When a 0.5 kg children's tablet falls 0.75 m, it usually lands on a corner. This piece protects one. Datum: case centre, z 0 on the plane where the two shells meet; mm.
- It wraps the rim's outside: long side R588 with its crest at y 70.5, short side R525 with its crest at x 111.5, corner R29 about (81.2,35.6).
- The wall is 2.2 thick, with slots 7.8 wide and 3 high at (60,67.4), (98,59.2) and (111,24), square to the rim. Their lower halves belong to the rear shell, which is lowered on afterwards and is 8.8 wide there.
- Inside the wall, space is free to 7 in from the rim's outside and 1.7 either side of z 0.
- Keep clear of a camera ending at x 38 and a charging plug ending at y 7.
- A child may pull it outward with 90 N; it must not come off.
- Bare hands hold it; only the tablet's back may show openings.
- 200,000 a year of this hand.

The fall brings 0.5 x 9.81 x 0.75 = 3.7 J, and a rigid corner would stop it within a fraction of a millimetre. I use injection-moulded TPE standing 6.5 mm proud and 14 mm high, from x 54 round to y 18.

A solid section would be stiff and slow to cool. A groove 2.5 mm wide and 11.2 mm deep, open towards the back, leaves walls of about 1.7 and 2.3 mm at mid height that can give.

Three tongues, 8 x 3 mm, pass through the slots. A 3 mm rail joins them behind the wall, so each pair makes a closed loop that the rear shell traps. Should the middle tongue take all 90 N, it sees 90 / 24 = 3.8 MPa.

The tongues are 0.2 mm wider than the slots and stay put during assembly. Sloped faces underneath guide the rear shell in. Outer edges are rounded by 5 mm for the hands.

The model, in CadQuery:

```python
"""Corner bumper."""

import math
import cadquery as cq

LENGTH, WIDTH = 223, 141
BOW_X, BOW_Y, CORNER = 3.5, 10, 29  # bulge of the short and the long sides; corner radius
SIDE = 2.2
DRAFT = 1.5
FINE_DRAFT = 0.5
BUMPER_OUT, BUMPER_HEIGHT, BUMPER_END_R, BUMPER_EDGE = 6.5, 14, 9, 5
CORNER_BUMPER_FROM = (54, 18)
TONGUE, TONGUE_INSET, RAIL, RAIL_PLAY = (8, 3), 6, 3, 0.3  # inset from a bumper's ends
LEAD_IN = 25  # slope of the faces that guide the rear shell in
GROOVE, GROOVE_DEPTH, GROOVE_INSET = (1.7, 4.2), 11.2, 5  # cores a bumper from behind, between these distances from the case

# the bowed sides: distance of the crest from the middle of the case, radius
LONG = (WIDTH / 2, ((LENGTH / 2 - BOW_X) ** 2 + BOW_Y**2) / (2 * BOW_Y))
SHORT = (LENGTH / 2, ((WIDTH / 2 - BOW_Y) ** 2 + BOW_X**2) / (2 * BOW_X))


def bow(side, at, inset=0):
    """How far out a bowed side lies, at a distance along it from its crest."""
    crest, radius = side
    return crest - radius + math.sqrt((radius - inset) ** 2 - at**2)


# centre of the corner rounding, CORNER away from both sides
corner_x = corner_y = 0
for _ in range(20):
    corner_y = bow(LONG, corner_x, CORNER)
    corner_x = bow(SHORT, corner_y, CORNER)


def corner_ends(inset=0):
    """The points where the corner rounding meets the long and the short side."""
    x = corner_x * (LONG[1] - inset) / (LONG[1] - CORNER)
    y = corner_y * (SHORT[1] - inset) / (SHORT[1] - CORNER)
    return (x, bow(LONG, x, inset)), (bow(SHORT, y, inset), y)


def end_round(side, at, inset, r):
    """Both ends of the rounding between a bumper's end and a side; r is negative on the inner wall."""
    centre = at + abs(r)
    stop = centre * (side[1] - inset) / (side[1] - inset - r)
    return (at, bow(side, centre, inset + r)), (stop, bow(side, stop, inset))


def arcs(sketch, points):
    """Continue a line with tangent arcs."""
    for point in points:
        sketch = sketch.tangentArcPoint(point, relative=False)
    return sketch


def outline(inset=0):
    """The case at its parting line: four bowed sides and round corners."""
    (ax, ay), (bx, by) = corner_ends(inset)
    x, y = LENGTH / 2 - inset, WIDTH / 2 - inset
    return (
        cq.Workplane()
        .moveTo(-ax, ay)
        .threePointArc((0, y), (ax, ay))
        .tangentArcPoint((bx, by), relative=False)
        .threePointArc((x, 0), (bx, -by))
        .tangentArcPoint((ax, -ay), relative=False)
        .threePointArc((0, -y), (-ax, -ay))
        .tangentArcPoint((-bx, -by), relative=False)
        .threePointArc((-x, 0), (-bx, by))
        .tangentArcPoint((-ax, ay), relative=False)
        .close()
    )


def bumper_span(short=0):
    """The stretch of the rim that a corner bumper covers."""
    x, y = (v + LENGTH / 2 for v in CORNER_BUMPER_FROM)
    return cq.Workplane().moveTo(x, y).rect(LENGTH - 2 * short, LENGTH - 2 * short)


def strip(outer, inner, short, r):
    """A band along the rim between two insets, with rounded ends."""
    x, y = (v + short for v in CORNER_BUMPER_FROM)

    def wall(inset, r):
        start, a = end_round(LONG, x, inset, r)
        end, b = end_round(SHORT, y, inset, r)
        return [start, a, *corner_ends(inset), b[::-1], end[::-1]]

    outside, inside = wall(outer, r), wall(inner, -r)[::-1]
    sketch = cq.Workplane().moveTo(*inside[-1]).lineTo(*outside[0])
    sketch = arcs(sketch, outside[1:]).lineTo(*inside[0])
    return arcs(sketch, inside[1:]).close()


def prism(shape, start, end, angle=DRAFT, edge=0):
    """A drafted extrusion that narrows from start to end; edge rounds its top.

    shape gives the outline for an inset.
    """
    inset = abs(end - start) * math.tan(math.radians(angle))
    wires = [
        shape(0).val().moved(cq.Location((0, 0, start))),
        shape(inset).val().moved(cq.Location((0, 0, end))),
    ]
    part = cq.Workplane(obj=cq.Solid.makeLoft(wires, True))
    return part.faces(">Z").edges().fillet(edge) if edge else part


def tongue_places():
    """Planes on the outside of the wall, with y pointing out of the case."""
    x, y = (v + TONGUE_INSET for v in CORNER_BUMPER_FROM)
    a, b = corner_ends()
    middle = (x + a[0]) / 2
    line = (
        cq.Workplane()
        .moveTo(x, bow(LONG, x))
        .threePointArc((middle, bow(LONG, middle)), a)
        .tangentArcPoint(b, relative=False)
        .tangentArcPoint((bow(SHORT, y), y), relative=False)
        .wire()
        .val()
    )
    return [cq.Plane(line.positionAt(t), line.tangentAt(t), (0, 0, 1)) for t in (0, 1 / 2, 1)]


def bumper_groove():
    """The groove that cores a bumper from behind"""
    return prism(
        lambda i: strip(i - GROOVE[1], -GROOVE[0] - i, GROOVE_INSET + i, 1.1 - i),
        -BUMPER_HEIGHT / 2,
        GROOVE_DEPTH - BUMPER_HEIGHT / 2,
        FINE_DRAFT,
        edge=0.8,
    )


def rail(end, angle):
    """One half of the rail, from the middle plane to end."""
    outer = SIDE + RAIL_PLAY
    return (
        prism(lambda i: outline(outer + i), 0, end, angle)
        .cut(prism(lambda i: outline(outer + RAIL - i), 0, end, angle))
        .intersect(prism(bumper_span, 0, end, angle))
    )


# the band reaches well into the case, which then cuts it off
body = prism(
    lambda i: strip(i - BUMPER_OUT, 14 - i, i, BUMPER_END_R - i),
    0,
    BUMPER_HEIGHT / 2,
    edge=BUMPER_EDGE,
)
body = body.cut(prism(outline, 0, BUMPER_HEIGHT / 2, -FINE_DRAFT))
body = body.mirror("XY", union=True)

for place in tongue_places():  # tongues through the wall
    tongue = (
        cq.Workplane(place)
        .center(0, 0.5 - (SIDE + RAIL) / 2)
        .box(TONGUE[0], SIDE + RAIL, TONGUE[1])
    )
    body = body.union(tongue)

# the rail links the tongues into closed loops behind the wall
body = body.union(rail(TONGUE[1] / 2, 0)).union(rail(-TONGUE[1] / 2, LEAD_IN))

body = body.cut(bumper_groove())
body = body.cut(prism(outline, 1.2 - BUMPER_HEIGHT / 2, -BUMPER_HEIGHT / 2, -LEAD_IN))

result = body
```
